The robot's rods end in hardened 16 mm balls, each on a 5 mm stud. An aluminium socket holds the back half of the ball; you design the front half, which keeps the ball in. Eighteen are needed a year.

From the ball's centre, the socket is a 30 mm sphere cut off flat at the centre plane. Behind that plane it has an M22 x 1 internal thread, 5 mm long, with room to 7 mm deep. The stud must swing at least 41 degrees any way from the socket's axis. A rod may pull with 910 N for a moment if the drives stall. The cap goes on over the stud, past a collar 9.2 mm across its corners, and must come off again for service. Grease inside, no boot, slow swinging motion.

The cap is also the bearing, so I turn it from acetal, which slides well on a polished steel ball. Thread and seat are cut in one chucking so that they run true.

The seat has a radius of 8.03 mm and closes in until 61 degrees from the axis. The 5 mm stud takes up 18 degrees there, so it swings 42.9 degrees. The ring that holds the ball runs from 7.02 to 8.03 mm radius, about 48 mm². A pull of 910 N along the axis puts 19 MPa on it, which acetal bears briefly. At full swing the pull loads one side more; that is to be tested. The opening of 14 mm lets the collar through.

Outside, the cap completes the 30 mm sphere, with a cone down to the lip. The M22 x 1 thread has a 1.5 mm relief so that the shoulder seats flat. Two 2.5 mm holes take a pin spanner.

CAD program (CadQuery, mm):

```python
"""Socket cap. The front half of the housing: it covers the ball's equator, and its cone lets the stud swing."""

from math import cos, radians, sin, tan
import cadquery as cq

HOUSING_R = 15
BALL_D = 16
BALL_PLAY = 0.06
CAP_THREAD = 22
CAP_THREAD_LENGTH = 5
RELIEF_D = 20.4
RELIEF_W = 1.5
MOUTH = 61
SWING = 42
DRILL_POINT = 140
SPANNER_HOLE_D = 2.5
SPANNER_HOLE_DEPTH = 2.5


def on_sphere(r, angle):
    """The (radius, z) point of a sphere about the ball's centre, at an angle from the axis."""
    return r * sin(radians(angle)), r * cos(radians(angle))


SEAT_R = (BALL_D + BALL_PLAY) / 2
CAP_LIP = on_sphere(SEAT_R, MOUTH)
CAP_BRIM = on_sphere(HOUSING_R, SWING + 11)

thread, end = CAP_THREAD / 2, -CAP_THREAD_LENGTH
cap = (
    cq.Workplane("XZ")
    .moveTo(SEAT_R, end)
    .lineTo(thread - 0.7, end)
    .lineTo(thread, end + 0.7)
    .lineTo(thread, -RELIEF_W)
    .lineTo(RELIEF_D / 2, -RELIEF_W)
    .lineTo(RELIEF_D / 2, 0)
    .lineTo(HOUSING_R, 0)
    .threePointArc(on_sphere(HOUSING_R, (90 + SWING + 11) / 2), CAP_BRIM)
    .lineTo(*CAP_LIP)
    .threePointArc(on_sphere(SEAT_R, (90 + MOUTH) / 2), (SEAT_R, 0))
    .close()
    .revolve(360, (0, 0), (0, 1))
)

# for a pin spanner
hole_r = SPANNER_HOLE_D / 2
hole_floor = HOUSING_R - SPANNER_HOLE_DEPTH
spanner_hole = (
    cq.Workplane("XZ")
    .polyline([
        (0, HOUSING_R),
        (hole_r, HOUSING_R),
        (hole_r, hole_floor),
        (0, hole_floor - hole_r / tan(radians(DRILL_POINT / 2))),
    ])
    .close()
    .revolve(360, (0, 0), (0, 1))
)
for a in (-72, 72):
    cap = cap.cut(spanner_hole.rotate((0, 0, 0), (0, 1, 0), a))

result = cap
```
